As an injection mould closes, its fixed half presses on four pins, which push the ejector plates home. Heights are from the ejector plate's top face, with the plates home.

- Parting face: at 200 mm. The pin slides in a 20 H7 bore, 65 mm long, that ends there.
- A return spring with a 22 mm bore surrounds the pin below this bore.
- The retainer has a 20.5 mm hole and, from below, a 26 mm counterbore 11 mm deep for a head. The head needs 3 mm of free travel in it.
- A 16 mm cushion spring under the head lifts the pin.
- With the head down solid, the tip must lie below the parting face, by no more than 0.2 mm once all tolerances are counted; plates and stops use ±0.05 mm.
- Jammed plates: up to 7.5 kN a pin.
- Greased each shift; half a million strokes; 800 a year.

The length does the work. At 199.9 ±0.02 mm, a solid pin ends 0.1 mm below the parting face, or 0.03 to 0.17 mm with every tolerance counted. It can push jammed plates home without holding the mould open. Lifted 3 mm by its cushion spring, it stands 2.9 mm proud.

It slides and is struck on its end, so it is turned from 100Cr6, hardened right through to 60 HRC and ground between centres. Head and length are then ground as a set of four.

The shank is 19.95 h6, which gives 0.05 to 0.084 mm of play in the bore. The 25 x 8 mm head keeps its 3 mm of travel in the counterbore. A relief under the head lets the grinding wheel run out; it leaves 18.75 mm, where 7.5 kN gives 27 MPa. The tip has a 0.8 mm chamfer.

The part in CadQuery (millimetres):

```python
"""Return pin."""

from math import radians, sqrt, tan
import cadquery as cq

CORE_T = 140
SPACER_H = 90
CLAMP_T = 30
EJECTOR_T = 25
GROOVE_R = 1
GROOVE_DEPTH = 0.6
PIN_BORE = 20
PIN_CHAMFER = 0.8
PIN_D = PIN_BORE - 0.05
PIN_HEAD_D = 25
PIN_HEAD_H = 8
PIN_UNDER = 0.1  # tip below the parting face with the head down on the ejector plate
HEAD_CHAMFER = 0.5
CENTRE_D, CENTRE_MOUTH, CENTRE_ANGLE = 2.5, 5.3, 60
CENTRE_DEPTH, DRILL_POINT = 6, 118
BUTTON_H = 5
EJECTOR_Z = CLAMP_T + BUTTON_H
RETAINER_Z = EJECTOR_Z + EJECTOR_T
CORE_Z = CLAMP_T + SPACER_H
FACE_Z = CORE_Z + CORE_T
PIN_L = FACE_Z - PIN_UNDER - RETAINER_Z


def groove(section, d, z):
    """Takes a round groove out of a half section, as wheel relief under the head."""
    half = sqrt(GROOVE_R**2 - (GROOVE_R - GROOVE_DEPTH) ** 2)
    return section.lineTo(d / 2, z - half).threePointArc((d / 2 - GROOVE_DEPTH, z), (d / 2, z + half))


def centre_holes(body, length):
    """Takes a centre hole out of each end of a round body."""
    cone = (CENTRE_MOUTH - CENTRE_D) / 2 / tan(radians(CENTRE_ANGLE / 2))
    point = CENTRE_D / 2 / tan(radians(DRILL_POINT / 2))
    hole = (
        cq.Workplane("XZ")
        .polyline([(0, 0), (CENTRE_MOUTH / 2, 0), (CENTRE_D / 2, cone), (CENTRE_D / 2, CENTRE_DEPTH - point), (0, CENTRE_DEPTH)])
        .close()
        .revolve(360, (0, 0, 0), (0, 1, 0))
    )
    return body.cut(hole).cut(hole.mirror("XY").translate((0, 0, length)))


section = (
    cq.Workplane("XZ")
    .moveTo(0, 0)
    .lineTo(PIN_HEAD_D / 2 - HEAD_CHAMFER, 0)
    .lineTo(PIN_HEAD_D / 2, HEAD_CHAMFER)
    .lineTo(PIN_HEAD_D / 2, PIN_HEAD_H - HEAD_CHAMFER)
    .lineTo(PIN_HEAD_D / 2 - HEAD_CHAMFER, PIN_HEAD_H)
    .lineTo(PIN_D / 2, PIN_HEAD_H)
)
pin = (
    groove(section, PIN_D, PIN_HEAD_H + GROOVE_R)
    .lineTo(PIN_D / 2, PIN_L - PIN_CHAMFER)
    .lineTo(PIN_D / 2 - PIN_CHAMFER, PIN_L)
    .lineTo(0, PIN_L)
    .close()
    .revolve(360, (0, 0, 0), (0, 1, 0))
)

result = centre_holes(pin, PIN_L)
```
